A small wheeled robot has its motors in a round drum and its control box on top. This part closes the drum and carries the box. Datum: the drum's axis, x forward.
- Drum below: wall from 162 to 188 mm diameter, six M4 threads 9 mm deep on a 179 mm circle, the first at 30°.
- Above: a flat plate from x = -48 to 58 mm, 200 mm wide and 5 mm thick, then the box's 4 mm floor. Both have 5.5 mm holes at x ±15, y ±32 and 4.1 mm locating holes at x ±32, y 0.
- Motor leads pass up the middle through a 36 mm opening.
- Wheels turn outside 111 mm radius.
- Load from above: 15 N m, tipping forward.
- Water spray must reach neither drum nor leads.
- Six a year.

The deck has to be a lid, a seal and a mounting plate at once. A 5 mm aluminium disc does all three: laser-cut, then grooved and drilled.

Each face has a groove 2 mm wide and 1.2 mm deep, which squeezes a 1.5 mm O-ring by 20%. The lower ring lies on the drum's wall inside the six screws, so their holes stay outside the sealed space. The upper ring surrounds the lead opening, the four M5 threads and the two dowels, so those through holes need no seals of their own.

The drum screws are countersunk because the plate above covers two of them. Their heads reach 94 mm from the axis, exactly the drum's edge, so the disc is 196 mm across and keeps 4 mm of metal outside them. Tipping puts roughly 80 N on each rear M5 screw, little for 5 mm of thread. The dowels are pressed in at 3.98 mm.

CAD program (build123d, mm):

```python
"""Deck."""

from math import cos, radians, sin
from build123d import *

UP = (0, 0, 1)
ON_BASE = (Align.CENTER, Align.CENTER, Align.MIN)


def polar(radius, angle):
    return radius * cos(radians(angle)), radius * sin(radians(angle))


def ring(diameter, count, start=0):
    return [polar(diameter / 2, start + k * 360 / count) for k in range(count)]


def grid(dx, dy, x=0, y=0):
    return [(x + i * dx / 2, y + j * dy / 2) for i, j in ((1, 1), (-1, 1), (-1, -1), (1, -1))]


def at(x, y, z, way=UP):
    """A place whose z axis points the given way, as a screw's head does."""
    return Location(Plane((x, y, z), z_dir=way))


def on(points, z, way=UP):
    return [at(x, y, z, way) for x, y in points]


PITCH = {3: 0.5, 4: 0.7, 5: 0.8, 6: 1, 8: 1.25, 10: 1.5, 12: 1.75}
CLEAR = {3: 3.4, 4: 4.5, 5: 5.5, 6: 6.6}
SINK = 2.24  # ISO 10642 head, in thread diameters
RUN_OUT = 2.5  # pitches drilled beyond a blind thread
DOWEL_PRESS = 3.98
PLATE_T = 5
RIM_D = 196
DRUM_SCREWS = ring(179, 6, 30)
ORING_CORD, ORING_GROOVE_W, ORING_GROOVE_DEEP = 1.5, 2, 1.2  # squeezed 20%
DRUM_ORING = 168
WAY_ORING = 82
CABLE_WAY_D = 36
BOX_SCREWS, DOWELS = grid(30, 64), ring(64, 2)  # within the upper O-ring


def tapped(d, depth, blind=True, pitch=None):
    """A tapped hole at each current location; a blind one is drilled on past its thread."""
    pitch = pitch or PITCH[d]
    Hole(d / 2, depth)
    if blind:
        Hole((d - pitch) / 2, depth + RUN_OUT * pitch)


def countersunk(d, depth):
    CounterSinkHole(CLEAR[d] / 2, SINK * d / 2, depth, 90)


def chamfered(points):
    """The corners of a closed outline; one that has a third value is chamfered by it."""
    corners = []
    for before, (r, z, *size), after in zip(points[-1:] + points[:-1], points, points[1:] + points[:1]):
        for other in (before, after) if size else ():
            step = (Vector(*other[:2]) - Vector(r, z)).normalized() * size[0]
            corners.append((r + step.X, z + step.Y))
        if not size:
            corners.append((r, z))
    return corners


def outline(points, plane=Plane.XY, radius=0):
    with BuildSketch(plane) as sketch:
        with BuildLine():
            Polyline(*points, close=True)
        make_face()
        if radius:
            fillet(sketch.vertices(), radius)
    return sketch.sketch


def turned(points):
    """The half section of a round piece about z, from (radius, z) corners."""
    return outline(chamfered(points), Plane.XZ)


def sleeve(outside, bore, start, end):
    return turned([(bore / 2, start), (outside / 2, start), (outside / 2, end), (bore / 2, end)])


def o_ring_groove(bore, face, way):
    middle = bore + ORING_CORD
    return sleeve(middle + ORING_GROOVE_W, middle - ORING_GROOVE_W, face, face + way * ORING_GROOVE_DEEP)


with BuildPart() as deck:
    Cylinder(RIM_D / 2, PLATE_T, align=ON_BASE)
    Hole(CABLE_WAY_D / 2)
    revolve(o_ring_groove(DRUM_ORING, 0, 1), Axis.Z, mode=Mode.SUBTRACT)
    revolve(o_ring_groove(WAY_ORING, PLATE_T, -1), Axis.Z, mode=Mode.SUBTRACT)
    with Locations(*on(DRUM_SCREWS, PLATE_T)):
        countersunk(4, PLATE_T)
    with Locations(*on(BOX_SCREWS, PLATE_T)):
        tapped(5, PLATE_T, blind=False)
    with Locations(*DOWELS):
        Hole(DOWEL_PRESS / 2)

result = deck.part
```
